Dust must be kept out of a laser measuring head where its removable rear panel closes a 60 x 34.5 mm opening, square at the lower corners and rounded to 11 mm at the upper ones. The panel's plug is 57.2 x 31.7 mm with 9.6 mm upper radii, reaches 3 mm in from the panel's flange face, and leaves a 1.4 mm gap all round for this seal; the cover that forms the sides and top of the opening starts 0.3 mm in from the same face. At each of the 200 assemblies a year the panel goes in first with its seal on, then the cover is lowered past it, and in use there is no pressure across the seal, only dust, alcohol wipes and a housing below 55 °C.

With no pressure to hold, a soft closed-cell foam is enough: it stops dust and pushes little on the panel. The ring is 2 mm wide in a 1.4 mm gap, so it is squeezed by (2 - 1.4) / 2 = 30 % and still touches where the gap varies.

It is laser-cut as one closed ring from 2 mm sheet. That needs no mould at 200 a year and leaves no butt joint for dust to pass. The inner outline is the plug's own, so the ring goes on without stretching. The outer one measures 61.2 x 35.7 mm with 11.6 mm upper radii, which keeps the width at 2 mm round those corners.

Centred on the 3 mm plug, the 2 mm depth leaves 0.5 mm at either side, so the foam starts 0.2 mm inside the cover's edge. It is glued to the plug, because the cover wipes along its sides on the way down.

The model, in build123d:

```python
"""Panel seal. x = 0 is its rear face, 0.5 mm in from the panel's flange face, and +x points into the head; the opening's lower edge is at z = 7."""

from build123d import *

HEAD_W = 70
HEAD_H = 44
ROUND = 6
TOP_LEDGE = 1
CREASE = ROUND + TOP_LEDGE
SIDE = HEAD_W / 2
WALL = 5
ROOF = 2.5
ROOF_R = 11
PANEL_GAP, SEAL_W, SEAL_T = 1.4, 2, 2  # cover and chassis squeeze the closed-cell seal by 30%


def opening(gap):
    """The head's rear opening, less a gap all round."""
    y, low, high = SIDE - WALL - gap, CREASE + gap, HEAD_H - ROOF - gap
    return [(-y, low), (y, low), (y, high, ROOF_R - gap), (-y, high, ROOF_R - gap)]


PLUG, SEAL = opening(PANEL_GAP), opening(PANEL_GAP - SEAL_W)


def profile(corners):
    """A face from its corners (u, v) or (u, v, radius)."""
    with BuildSketch(mode=Mode.PRIVATE) as sketch:
        Polygon(*[c[:2] for c in corners], align=None)
        for u, v, r in [c for c in corners if len(c) > 2 and c[2]]:
            fillet(sketch.vertices().sort_by_distance((u, v, 0))[0], r)
    return sketch.sketch


def prism(corners, plane, amount, mode=Mode.ADD):
    extrude(plane * profile(corners), amount, dir=plane.z_dir, mode=mode)


with BuildPart() as part:
    prism(SEAL, Plane.YZ, SEAL_T)
    prism(PLUG, Plane.YZ, SEAL_T, Mode.SUBTRACT)

result = part.part
```
